A milling machine's spindle head tilts on its column and is locked by four bolts. They slide in a circular T-slot in the head's grey iron face and pass through fixed holes in the column.

- Slot, measured from the face: throat 22 wide and 15 deep, then a room 37 wide and 16 deep. It runs on a 463 circle and has one round entry hole, 38 across.
- Column: 30 mm flange with holes for M20 bolts, open behind for a 3 mm washer and an 18 mm nut.
- Together the bolts hold 7.2 kN m by friction on oily faces. At a coefficient of 0.1 each must pull at least 7,200 / (4 × 0.1 × 0.2315) = 78 kN.
- The nut is tightened from behind. Nobody can reach the other end to hold it.
- Oil and coolant get in.
- 240 a year.

Each bolt has to pull 78 kN, so the nut is tightened to 400 N m, which gives about 400 / (0.2 × 0.020) = 100 kN. On the M20 thread's 245 mm² that is 408 N/mm². Mild steel would yield, so the bolt is turned from heat-treated 42CrMo4 and blackened.

The head is round, 36 across and 14 thick. It drops through the 38 entry hole at any angle and slides in the 37 room with 2 mm to spare in height. It bears on the lips over about 278 mm², or 360 N/mm². That is high for grey iron, so the head fills nearly the whole width.

An 8 mm neck with two flats, 21 apart, runs in the 22 throat. Its corners stand 14.5 from the axis and cannot turn past the throat's 11, so the bolt holds itself while the nut is tightened.

The shank is 75 long. Lip, flange, washer and nut use 66, which leaves 9 beyond the nut.

CAD program (OpenSCAD, mm):

```openscad
// T-bolt. The flats of its neck run in the slot's throat.
// z = 0 is where its head bears on the lips, 15 mm in from the face that the slot is measured from; z runs toward the nut

$fn = 96;

SLOT_THROAT = 22;
T_BOLT_D = 20;
T_BOLT_L = 75;
T_HEAD_D = 36;
T_HEAD_T = 14;
T_NECK_D = 29;
T_NECK_W = SLOT_THROAT - 1;
T_NECK_L = 8;
HEAD_CHAMFER = 1;
TIP_CHAMFER = 2;
eps = 0.01;

module neck() {
    // Sunk into the head by eps
    translate([0, 0, -eps])
        linear_extrude(T_NECK_L + eps)
            intersection() {
                circle(d = T_NECK_D);
                square([T_NECK_W, T_HEAD_D], center = true);
            }
}

module head_and_shank() {
    rotate_extrude()
        polygon([
            [0, -T_HEAD_T],
            [T_HEAD_D / 2 - HEAD_CHAMFER, -T_HEAD_T],
            [T_HEAD_D / 2, -T_HEAD_T + HEAD_CHAMFER],
            [T_HEAD_D / 2, 0],
            [T_BOLT_D / 2, 0],
            [T_BOLT_D / 2, T_BOLT_L - TIP_CHAMFER],
            [T_BOLT_D / 2 - TIP_CHAMFER, T_BOLT_L],
            [0, T_BOLT_L]
        ]);
}

union() {
    neck();
    head_and_shank();
}
```
